This panel is the equipment floor of a survey drone; it carries a 1.9 kg battery, which presses down with 56 N in a 3 g landing, and behind it a power module and an autopilot. From a datum on the centreline (x sideways, y aft), it fits between side members 132 mm apart, with 20.2 x 3.2 mm slots at y -55, 50 and 130, and its front end rests in an 86.2 mm wide hoop between y -147 and -144, where the body narrows. The battery's tray slides on skids 38 to 41 mm either side of the centreline and is screwed down at x ±49, y -74; the module's M3 screws stand at x ±26, y 54, the 84 x 44 mm autopilot is centred at y 102, and two 3 mm hoses rise at x 59, y -8 and -1. We build 30 a year.

The floor is a flat plate located by its neighbours, so laser-cut 3 mm plywood suits it: light, stiff, and glued straight into the slots by its own tabs.

Three pairs of 20 mm tabs carry the load into the side members. At the front an 86 mm wide tongue runs through the hoop, which holds up the end that has no tabs. The front corners are cut back to follow the narrowing body.

Three windows, each 62 mm wide, save weight. They stop 31 mm from the centreline, so the skids at 38 to 41 mm run on solid wood beside them. Between the first two I leave a 16 mm cross strip in line with the tray's screws at y -74. A smaller window of 56 x 20 mm lies under the autopilot.

Four 4.3 mm holes take M3 blind nuts, so the screws can be worked from above. A 14 x 6 mm slot passes both hoses.

The part in OpenSCAD (millimetres):

```openscad
// Floor. Its tongue lies in the nose former; the battery's tray slides on the two strips beside its windows.

$fn = 96;

PLY = 3;
RAIL_X = 66;  // inner faces
RAIL_NOSE = -153;
FLOOR_TABS = [-55, 50, 130];
TAB_L = 20;
FORMER_Y = -144;
PASSAGE_W = 86;
SLED_SCREW_X = 49;
SLED_SCREW_Y = -74;
AUTOPILOT = [84, 44, 13];
AUTOPILOT_Y = 102;
MODULE_Y = 54;
MODULE_SCREW_X = 26;
PITOT_AT = [0, -10, 84];
NIPPLE_Y = [2, 9];
HOSE_X = 59;  // where its hoses come up through the floor
BLIND_NUT_HOLE = 4.3;
BOTH = [1, -1];

// A rounded rectangle in plan, from ys[0] to ys[1].
module rounded(width, ys, radius, x = 0) {
    translate([x, (ys[0] + ys[1]) / 2])
        offset(r = radius)
            square([width - 2 * radius, ys[1] - ys[0] - 2 * radius], center = true);
}

module board_of(thickness = PLY) {
    linear_extrude(height = thickness, center = true)
        children();
}

// A plate between the rails, from the corners of its left half, with its tabs.
module tabbed(half, tabs) {
    polygon(concat(half, [for (i = [len(half) - 1 : -1 : 0]) [-half[i][0], half[i][1]]]));
    for (y = tabs)
        translate([0, y])
            square([2 * (RAIL_X + PLY), TAB_L], center = true);
}

module floor_plan() {
    difference() {
        tabbed([
            [PASSAGE_W / 2, RAIL_NOSE],
            [PASSAGE_W / 2, FORMER_Y],
            [49, FORMER_Y],
            [RAIL_X, -105],
            [RAIL_X, FLOOR_TABS[2] + TAB_L / 2 + 3]
        ], FLOOR_TABS);

        for (p = [[MODULE_SCREW_X, MODULE_Y], [SLED_SCREW_X, SLED_SCREW_Y]], s = BOTH)
            translate([s * p[0], p[1]])
                circle(d = BLIND_NUT_HOLE);

        translate([HOSE_X, PITOT_AT[1] + (NIPPLE_Y[0] + NIPPLE_Y[1]) / 2])
            hull()
                for (s = BOTH)
                    translate([0, s * (14 - 6) / 2])
                        circle(d = 6);

        for (ys = [[-136, -82], [-66, -26], [-14, 32]])
            rounded(62, ys, 8);

        translate([0, AUTOPILOT_Y])
            offset(r = 4)
                square([AUTOPILOT[0] - 28 - 2 * 4, AUTOPILOT[1] - 24 - 2 * 4], center = true);
    }
}

board_of() floor_plan();
```
